This is the fixed part of a drone's outrunner motor. Heights are from its mounting face.

- **Bearings:** two, 4 x 11 x 4 mm, outer faces at 0 and 26 mm.
- **Stator:** bore 14.04 mm, from 10 to 24 mm. Its wiring hangs down to 5.4 mm, and a 9 mm wide sleeve of leads leaves on one side, centred at 6.7 mm.
- **Rotor:** a steel ring, 42.5 mm outside, whose lower edge turns at 9 mm. Its magnets run 0.3 mm from the stator.
- **Plate below:** four M3 screws on a 25 mm circle, entering 4 mm. Between them it has three 8 mm air holes, 14 mm from the axis.

Lift of 23 N pulls up on the lower bearing; the stator reacts with up to 0.6 N m. Cooling air must get through. Flights are in dry weather. 600 a year.

With 0.3 mm between magnets and stator, bearings and stator must share one axis. So the base is a turned piece in 6061-T6. The stator seat and the upper bearing seat are cut in one chucking, and the piece is then held true on the stator seat for the lower one.

A 14 mm tube carries the stator, which rests on a 16 mm shoulder at 10 mm. Both bearing seats are 11.02 mm, with room for retaining compound. The 9.5 mm bore between them leaves a shoulder behind each outer ring, and the lower shoulder takes the lift.

The floor is 5 mm thick, so the foot screws end 1 mm inside it and cannot touch the winding. Round it stands a rim to 8.5 mm, which guards the wiring and clears the rotor by 0.5 mm. A 10 mm notch lets the leads out. Three of the four 8 mm vents line up with the plate's air holes. The base is tumbled and anodised.

The model, in OpenSCAD:

```openscad
// Motor base.

$fn = 96;

M3 = 3;
LEAD_IN = 0.3;
BOND_PLAY = 0.02;  // room for retaining compound
MOTOR_D = 42.5;
MOTOR_PCD = 25;
BASE_FLOOR = 5;  // the foot screws end 1 mm inside the floor
BASE_RIM = 8.5;
BASE_RIM_BORE = 40;
BASE_VENT_D = 8;
BASE_VENT_R = 14;
LEAD_NOTCH = 10;
TUBE_D = 14;
TUBE_H = 26;
TUBE_BORE = 9.5;
SHOULDER_D = 16;
BEARING_D = 11;
BEARING_W = 4;
BEARING_SEAT = BEARING_D + BOND_PLAY;
STATOR_Z = 10;

eps = 0.01;

seat = BEARING_SEAT / 2;
bore = TUBE_BORE / 2;
post = TUBE_D / 2;
rim = MOTOR_D / 2;

// The turned piece's outline as [radius, height].
module half_section() {
    polygon([
        [seat + LEAD_IN, 0], [rim - 0.5, 0], [rim, 0.5],
        [rim, BASE_RIM - LEAD_IN], [rim - LEAD_IN, BASE_RIM],
        [BASE_RIM_BORE / 2, BASE_RIM], [BASE_RIM_BORE / 2, BASE_FLOOR],
        [SHOULDER_D / 2, BASE_FLOOR], [SHOULDER_D / 2, STATOR_Z],
        [post, STATOR_Z], [post, TUBE_H - LEAD_IN], [post - LEAD_IN, TUBE_H],
        [seat + LEAD_IN, TUBE_H], [seat, TUBE_H - LEAD_IN],
        [seat, TUBE_H - BEARING_W], [bore, TUBE_H - BEARING_W],
        [bore, BEARING_W], [seat, BEARING_W], [seat, LEAD_IN]
    ]);
}

module base_screws() {
    for (k = [0:3])
        rotate(45 + 90 * k)
            translate([MOTOR_PCD / 2, 0])
                circle(d = M3);
}

module base_vents() {
    for (k = [0:3])
        rotate(90 * k)
            translate([BASE_VENT_R, 0])
                circle(d = BASE_VENT_D);
}

module base() {
    difference() {
        rotate_extrude()
            half_section();

        translate([0, 0, -eps])
            linear_extrude(BASE_FLOOR + 2 * eps) {
                base_screws();
                base_vents();
            }

        translate([rim - 3, -LEAD_NOTCH / 2, BASE_FLOOR])
            cube([6, LEAD_NOTCH, BASE_RIM]);
    }
}

base();
```
